A small tilting camera on a racing quadcopter hangs between two upright plates, and this is that plate. One design has to fit both sides, so 6,000 a year.

Take y aft from the aircraft's middle and h up from the floor plate's top face. The floor plate is 2 mm thick. The deck above is 1.5 mm thick, with its underside at h = 22. Both have slots 1.9 mm wide and 7.9 mm long, centred at y = -57.5 and y = -37. The slots hold the plate; nothing may stand out above the deck, where a battery sits.

The camera's M2 screw passes at y = -60, h = 13.5, and clamps the plate against a spacer with 250 N. A push on the lens puts up to 0.14 N m of tilting torque into the pair. Posts 5 mm across flats stand in line with the plate, at y = -68 and y = -26.5. Live boards are close by.

Two decks hold this plate by slots, so its tabs locate it. I mill it from 1.5 mm phenolic laminate, which insulates and leaves 0.4 mm of play in the 1.9 mm slots.

Four tabs, 6 mm long, stand out 1.5 mm from the upper and lower edges. At the top they end flush with the deck, so the battery lies flat. At the bottom they stay inside the 2 mm floor. Their ends have 0.3 mm chamfers to find the slots. A round cutter would leave a radius in the tabs' roots and hold the shoulders off the decks, so each root has a 1.7 mm relief.

The body is 22 mm high, the gap between the decks, and 35.5 mm long, which fits between the posts with 0.1 to 0.5 mm at each end, so they limit its slide in the longer slots. The screw hole is 2.2 mm. Both ends are cut hollow, and an arch is taken out of the upper and the lower edge. The plate is flat and has no handed features, so it serves either side.

The model, in FreeCAD:

```python
"""Camera plate. Lies flat: its x is the frame's y, its y the height over the main plate."""

import math
import FreeCAD as App
import Part
from FreeCAD import Vector

M2_CLEAR = 2.2
LEAD_IN = 0.3
TOP_T = 1.5
SIDE_T = 1.5
STANDOFF_L = 22
POST_END_Y = 68
POST_MID_Y = 26.5
BAY_Y = (POST_END_Y + POST_MID_Y) / 2
TAB_L, TAB_PITCH, TAB_H, TAB_RELIEF_D = 6, 20.5, TOP_T, 1.7
SIDE_FRONT, SIDE_REAR = -65, -29.5
SIDE_FRONT_EDGE = [(SIDE_FRONT, 17.5, 2), (-62.8, 11, 12), (SIDE_FRONT, 4.5, 2)]
SIDE_REAR_EDGE = [(SIDE_REAR, 4.6, 0.5), (-34.5, 6.4, 6), (-43, 11, 1), (-40, 14.8, 1), (-34, 11.6, 0.6), (-34, 17, 1.5), (SIDE_REAR, 18.2, 0.5)]
ARCH_W, ARCH_LOW, ARCH_HIGH = 8.5, 5.8, 4  # arches in the lower and the upper edge
PIVOT_Y, PIVOT_H = -60, 13.5
TAB_YS = (-BAY_Y - TAB_PITCH / 2, -BAY_Y + TAB_PITCH / 2)
UP = Vector(0, 0, SIDE_T)


def outline(corners):
    """A plate's outline through corners (x, y, radius), anticlockwise."""
    points = [Vector(x, y, 0) for x, y, _ in corners]
    bends = []  # each corner's points: itself, or its arc's start, middle and end
    for i, (_, _, radius) in enumerate(corners):
        corner = points[i]
        if not radius:
            bends.append([corner])
            continue
        back = (points[i - 1] - corner).normalize()
        ahead = (points[(i + 1) % len(points)] - corner).normalize()
        half = back.getAngle(ahead) / 2
        reach = radius / math.tan(half)
        middle = (back + ahead).normalize() * (radius / math.sin(half) - radius)
        bends.append([corner + back * reach, corner + middle, corner + ahead * reach])
    edges = []
    for i, bend in enumerate(bends):
        edges.append(Part.LineSegment(bends[i - 1][-1], bend[0]).toShape())
        if len(bend) == 3:
            edges.append(Part.Arc(*bend).toShape())
    return Part.Face(Part.Wire(edges))


edge = [(SIDE_FRONT, 0, 0), (SIDE_REAR, 0, 0), *SIDE_REAR_EDGE, (SIDE_REAR, STANDOFF_L, 0), (SIDE_FRONT, STANDOFF_L, 0), *SIDE_FRONT_EDGE]
plate = outline(edge).extrude(UP)

tabs = []
for y in TAB_YS:
    for h in (0, STANDOFF_L):
        tab = Part.makeBox(TAB_L, 2 * TAB_H, SIDE_T, Vector(y - TAB_L / 2, h - TAB_H, 0))
        tabs.append(tab.makeChamfer(LEAD_IN, [e for e in tab.Edges if e.BoundBox.ZLength > SIDE_T / 2]))
plate = plate.multiFuse(tabs).removeSplitter()

left, right = -BAY_Y - ARCH_W / 2, -BAY_Y + ARCH_W / 2
spring = ARCH_LOW - ARCH_W / 2
sides = Part.makePolygon([Vector(left, spring, 0), Vector(left, -ARCH_LOW, 0), Vector(right, -ARCH_LOW, 0), Vector(right, spring, 0)])
crown = Part.Arc(Vector(right, spring, 0), Vector(-BAY_Y, ARCH_LOW, 0), Vector(left, spring, 0)).toShape()
cuts = [
    Part.Face(Part.Wire([*sides.Edges, crown])).extrude(UP),
    Part.makeCylinder(ARCH_W / 2, SIDE_T, Vector(-BAY_Y, STANDOFF_L + ARCH_W / 2 - ARCH_HIGH, 0)),
]
relief = TAB_RELIEF_D / 2 * math.sqrt(0.5)  # clears the cutter's radius from the tabs' roots
for y in TAB_YS:
    for way in (1, -1):
        for h in (-relief, STANDOFF_L + relief):
            centre = Vector(y + way * (TAB_L / 2 + relief), h, 0)
            cutter = Part.makeCylinder(TAB_RELIEF_D / 2, SIDE_T, centre)
            cutter.rotate(centre, Vector(0, 0, 1), 90 - 90 * way)  # seam away from the tab
            cuts.append(cutter)
cuts.append(Part.makeCylinder(M2_CLEAR / 2, SIDE_T, Vector(PIVOT_Y, PIVOT_H, 0)))

result = plate.cut(cuts).removeSplitter()
Part.show(result)
```
